- Encloses brake and circuit boards behind the body of a small electric slide. 1,500 a year, indoors, IP40.
- Datum: body's rear face, mid-width, machine plate at height 0.
- Body: 46 wide, 32 high, with a side band 12 high and 0.5 deep at mid-height. Two 2 mm dowels stand out 3 mm at ±21, height 6. Only the body may touch the machine plate.
- Contents: 37.6 x 27.6, centred at height 16, reaching 42.7 back. The housing slides over them.
- Rear cover: 41.8 x 29.4 x 4, to lie flush, its two cable-side corners stepped in 1.7. A boss on its inside, 1.3 high, presses on the thermal pad at the rear end of the contents. Four M2.5 tie screws clamp cover and housing to the body.
- Cable side, centre 34 back at height 15.5: a cable box with four M2 screws on a 23 square, and under it a connector board 18.6 square with M2 screws 6.6 ahead and 6.6 above and below. The board needs 0.3 float. Its header, 3.4 x 10.2, points inwards 3 behind centre.

The contents need one constant room along the whole length, so this is a hollow extrusion in 6063-T6, cut to 48 mm, milled and anodised. The length is 42.7 mm for the contents, 1.3 mm for the cover's boss and 4 mm for the cover.

The room is 38 x 28 mm, 0.2 mm clear all round. The side walls are 4 mm outside the band, which leaves 1 mm on each side of the dowels and gives the M2 screws their thread. The roof is 2 mm and the floor 1.7 mm. The underside starts 0.3 mm above the machine plate, so the plate touches only the body.

At the rear a recess of 42 x 29.6 x 4 mm takes the cover. It is stepped on the cable side, where two of the box's screws come through the wall. The tie screws press the cover on the ledge that remains.

The connector board lies in a 19.2 mm square seat, 0.6 mm deep, which gives it the float. A 12.5 x 12 mm window lets its header through.

CAD program (FreeCAD, mm):

```python
"""Rear housing.

The origin is mid-width on the body's rear face, at the height of the machine plate.
y points up, z forward to the body, and the cable side is at -x. In the names below, X is lengthwise and Z is height.
"""

import math
import FreeCAD as App
import Part
from FreeCAD import Vector

WIDTH, EDGE, FOOT_EDGE = 46, 2, 0.5
BREAK = 0.3
DRILL_POINT = 140
SLIP = 0.03
NOSE_X, BODY_L, HOUSING_L, BODY_H = -14, 65, 48, 32
SEAM_X = NOSE_X - BODY_L
MID_Z = BODY_H / 2
BAND_H, BAND_DEPTH = 12, 0.5
HOUSING_Z = 0.3  # the housing stays clear of the mounting face
SEAM_PIN_D, SEAM_PIN_L, SEAM_PIN_Y, SEAM_PIN_Z = 2, 6, 21, 6  # dowels between body and housing
ROOM_W, ROOM_H, ROOM_R = 38, 28, 3.5  # inside of the rear housing
RECESS_W = 42
RECESS_H = 29.6
COVER_T = 4
RECESS_STEP, RECESS_STEP_Z, RECESS_SLOPE = 1.7, 9.7, 30  # two steps clear the box's screws, and let the cover in one way only
WINDOW_X, WINDOW_L, WINDOW_H, WINDOW_R = -0.75, 12.5, 12, 2.2  # under the connector board, from the middle of the cable box
BOX_X = -113
BOX_Z = 15.5
BOX_PITCH = 23
BOX_SCREWS = [(sx * BOX_PITCH / 2, sy * BOX_PITCH / 2) for sx in (-1, 1) for sy in (-1, 1)]
LINK_W = 18.6
LINK_R = 2.2
LINK_SEAT = 0.6
LINK_PLAY = 0.6
LINK_SCREWS = [(6.6, s * 6.6) for s in (-1, 1)]


def mirrored(half, other=None):
    """A closed outline from its right half; other is the left half, drawn on the right, if it differs."""
    return half + [(-x, y) for x, y in reversed(other or half)]


def outline(points, z=0):
    corners = [Vector(x, y, z) for x, y in points]
    return Part.Face(Part.makePolygon(corners + corners[:1]))


def rounded(prism, direction, radius):
    """The prism with its edges along the direction rounded."""
    edges = [e for e in prism.Edges if abs(e.tangentAt(e.FirstParameter).dot(direction)) > 0.999]
    return prism.makeFillet(radius, edges)


def point_length(d):
    return d / 2 / math.tan(math.radians(DRILL_POINT / 2))


def bore(d, depth, pointed=False):
    """A hole from the origin toward -z."""
    down = Vector(0, 0, -1)
    tool = Part.makeCylinder(d / 2, depth, Vector(0, 0, 0), down)
    if pointed:
        tool = tool.fuse(Part.makeCone(d / 2, 0, point_length(d), Vector(0, 0, -depth), down)).removeSplitter()
    return tool


def holes(part, tool, outward, places):
    """Cuts the tool at each place, into the face that looks outward."""
    turn = App.Rotation(Vector(0, 0, 1), Vector(*outward))
    for place in places:
        part = part.cut(tool.transformed(App.Placement(Vector(*place), turn).toMatrix()))
    return part


def body_half(bottom=0):
    side, band = WIDTH / 2, WIDTH / 2 - BAND_DEPTH
    return [(side - FOOT_EDGE + bottom, bottom), (side, FOOT_EDGE), (side, MID_Z - BAND_H / 2), (band, MID_Z - BAND_H / 2), (band, MID_Z + BAND_H / 2),
            (side, MID_Z + BAND_H / 2), (side, BODY_H - EDGE), (side - EDGE, BODY_H)]


def recess_outline(play=0):
    """The cover's recess, about the middle of the housing."""
    side, top, slope = (RECESS_W - play) / 2, (RECESS_H - play) / 2, RECESS_STEP / math.tan(math.radians(RECESS_SLOPE))
    upper = [(side, top), (RECESS_STEP - side, top), (RECESS_STEP - side, RECESS_STEP_Z), (-side, RECESS_STEP_Z - slope)]
    return upper + [(x, -y) for x, y in reversed(upper)]


X_AXIS, Z_AXIS = Vector(1, 0, 0), Vector(0, 0, 1)

housing = outline(mirrored(body_half(HOUSING_Z)), -HOUSING_L).extrude(Vector(0, 0, HOUSING_L))
room = Part.makeBox(ROOM_W, ROOM_H, HOUSING_L, Vector(-ROOM_W / 2, MID_Z - ROOM_H / 2, -HOUSING_L))
housing = housing.cut(rounded(room, Z_AXIS, ROOM_R))
rim = [e for e in housing.Edges
       if e.CenterOfMass.z > -0.01
       and abs(e.CenterOfMass.x) < ROOM_W / 2 + 0.01
       and abs(e.CenterOfMass.y - MID_Z) < ROOM_H / 2 + 0.01]
housing = housing.makeChamfer(BREAK, rim)
housing = holes(housing, bore(SEAM_PIN_D + SLIP, SEAM_PIN_L / 2 + 1, pointed=True), (0, 0, 1),
                [(s * SEAM_PIN_Y, SEAM_PIN_Z, 0) for s in (-1, 1)])
recess = outline([(x, MID_Z + y) for x, y in recess_outline()], -HOUSING_L).extrude(Vector(0, 0, COVER_T))
housing = housing.cut(rounded(recess, Z_AXIS, ROOM_R))

# Seat, window and threads of the connector board
wall, middle = (WIDTH - ROOM_W) / 2, BOX_X - SEAM_X
seat_w = LINK_W + LINK_PLAY
seat = Part.makeBox(LINK_SEAT, seat_w, seat_w, Vector(-WIDTH / 2, BOX_Z - seat_w / 2, middle - seat_w / 2))
housing = housing.cut(rounded(seat, X_AXIS, LINK_R))
window = Part.makeBox(wall, WINDOW_H, WINDOW_L,
                      Vector(-WIDTH / 2, BOX_Z - WINDOW_H / 2, middle + WINDOW_X - WINDOW_L / 2))
housing = housing.cut(rounded(window, X_AXIS, WINDOW_R))
# A square pattern takes the cable box in any of four directions.
housing = holes(housing, bore(2, wall + ROOM_R), (-1, 0, 0),
                [(-WIDTH / 2, BOX_Z + z, middle + x) for x, z in BOX_SCREWS + LINK_SCREWS])

result = housing.removeSplitter()
Part.show(result)
```
